This is the top platform of a small classroom robot, on which pupils fix bare circuit boards. Datum: its centre, x forward, y to the left.
- It stands on four upright plates, each 3 mm thick and 99 mm long at its top edge, centred on x = 0. Their inboard faces are at y = ±43.7 and ±65.5.
- Brackets beneath have threaded M3 collars, 4.2 mm across and 0.8 high, at x = ±29 and y = ±37.7 and ±59.5. M3 × 6 screws with 7.5 mm heads enter from above.
- The outer plates must be aligned by their collars. The inner ones may sit up to 0.3 mm off sideways.
- Servo, 23 mm across × 12.2, at x = 72, with 3 mm fixing holes 28.8 and 37.3 apart; its lead passes down behind it.
- Switch cut-out 19.4 × 13, centred at x = -66, y = -50.
- Motor plugs, 6.5 × 3.8, come up at mid-length between each pair of plates.
- Usable area at least 160 × 120 mm; 5 N anywhere; wiped damp; 2,000 a year.

Bare boards rule out metal and the damp cloth rules out plywood, so this is 3 mm acrylic, laser-cut. The outline is 180 × 135 mm, which still rests on 2 mm of each outer plate. It overhangs the plates by 40 mm at each end, where 5 N shared by the full width gives only about 1 MPa. At the corner by the switch cut-out, the strip outside the cut-out is 11 mm wide; even if it took the whole 5 N alone, it would see 5 × 34 / (11 × 3² / 6) = 10 MPa, and acrylic breaks at about 70.

For each outer plate, one 4.4 mm hole fits a collar closely and a 5.2 × 4.4 slot takes up the pitch error. The inner collars get 5 mm holes, which the 7.5 mm heads still cover. A 3 mm sheet lets a 6 mm screw pass right through the collar's thread.

The servo and its lead get windows of 23.3 × 13 and 10 × 4 mm, with R0.5 corners against cracks. A 16 × 8.5 slot on each side passes the plugs one at a time. Boards differ, so ten small slots, four longer ones, a central slot and two round holes are spread over the rest.

CAD program (CadQuery, mm):

```python
"""Deck. The origin is the centre of its underside; +X points to the robot's rear and +Y to its right, so x and y have the opposite signs to the brief's."""

import cadquery as cq

SHEET = 3
PLATE_PROUD = 1  # the outer leg plates stand this far past the deck's edges, and carry it on the rest of their thickness
DECK_L, DECK_W, DECK_R = 180, 135, 4
SERVO_X = -72
SERVO_WINDOW = (13, 23.3)  # takes a 9 g servo, 23 x 12.2
SERVO_HOLE = 3
SERVO_HOLE_PITCHES = (28.8, 37.3)
SERVO_LEAD_X, SERVO_LEAD_WINDOW = -56, (4, 10)
SWITCH_AT, SWITCH_WINDOW = (66, 50), (19.4, 13)  # standard cut-out of the owner's 21 x 15 snap-in rocker switch (KCD1)
WINDOW_R = 0.5  # acrylic cracks from sharp inside corners
DECK_HOLES = [(-83.5, 0, 3.5), (48.5, -15.5, 13.5)]  # x, y, diameter
SIDE_SLOT_Y = 49
CABLE_SLOT, STRAP_SLOT, BOARD_SLOT = (16, 8.5), (13, 5.5), (8.5, 4)
CABLE_SLOTS = [(0, -SIDE_SLOT_Y, 0), (7.5, 0, 90), (0, SIDE_SLOT_Y, 0)]  # x, y, angle
STRAP_SLOTS = [(x, side * SIDE_SLOT_Y, 0) for x in (-41, 34.5) for side in (-1, 1)]
BOARD_SLOTS = [(-23, 24, 0), (24, 24, 0), (-20.5, -27.5, 90), (7.5, -27.5, 0), (40, 27.5, 0),
               (40.5, -8, 45), (70, -57.5, 0), (70, -24, 90), (76, -8, 90), (76, 27.5, 90)]
BRACKET_PITCH = 58
BRACKET_REACH = 6  # deck screw, from the leg plate
PILOT_HOLE = 4.4  # takes a collar, under the screw's washer head
PILOT_SLOT_L, FLOAT_HOLE = 5.2, 5  # in the deck a hole and a slot align each outer plate, and the inner plate's collars float
BOX_T = 18.8
OUTER_Y = DECK_W / 2 + PLATE_PROUD - SHEET  # inboard faces of the leg plates
INNER_Y = OUTER_Y - BOX_T - SHEET
DECK_SCREWS = [(end * BRACKET_PITCH / 2, side * (y - BRACKET_REACH)) for side in (-1, 1) for y in (OUTER_Y, INNER_Y) for end in (-1, 1)]


def rounded_plate(length, width, radius):
    return cq.Workplane("XY").rect(length, width).extrude(SHEET).edges("|Z").fillet(radius)


deck = rounded_plate(DECK_L, DECK_W, DECK_R)

for (x, y), window in (((SERVO_X, 0), SERVO_WINDOW), ((SERVO_LEAD_X, 0), SERVO_LEAD_WINDOW), (SWITCH_AT, SWITCH_WINDOW)):
    deck = deck.cut(rounded_plate(*window, WINDOW_R).translate((x, y, 0)))

for slot, places in ((CABLE_SLOT, CABLE_SLOTS), (STRAP_SLOT, STRAP_SLOTS), (BOARD_SLOT, BOARD_SLOTS)):
    for x, y, angle in places:
        deck = deck.pushPoints([(x, y)]).slot2D(*slot, angle).cutBlind(SHEET)

for x, y, d in DECK_HOLES:
    deck = deck.pushPoints([(x, y)]).circle(d / 2).cutBlind(SHEET)

deck = (
    deck.pushPoints([(SERVO_X, side * pitch / 2) for pitch in SERVO_HOLE_PITCHES for side in (-1, 1)])
    .circle(SERVO_HOLE / 2)
    .cutBlind(SHEET)
)

for x, y in DECK_SCREWS:
    screw = deck.pushPoints([(x, y)])
    if abs(y) < INNER_Y:
        screw = screw.circle(FLOAT_HOLE / 2)
    elif x < 0:
        screw = screw.circle(PILOT_HOLE / 2)
    else:
        screw = screw.slot2D(PILOT_SLOT_L, PILOT_HOLE)
    deck = screw.cutBlind(SHEET)

result = deck
```
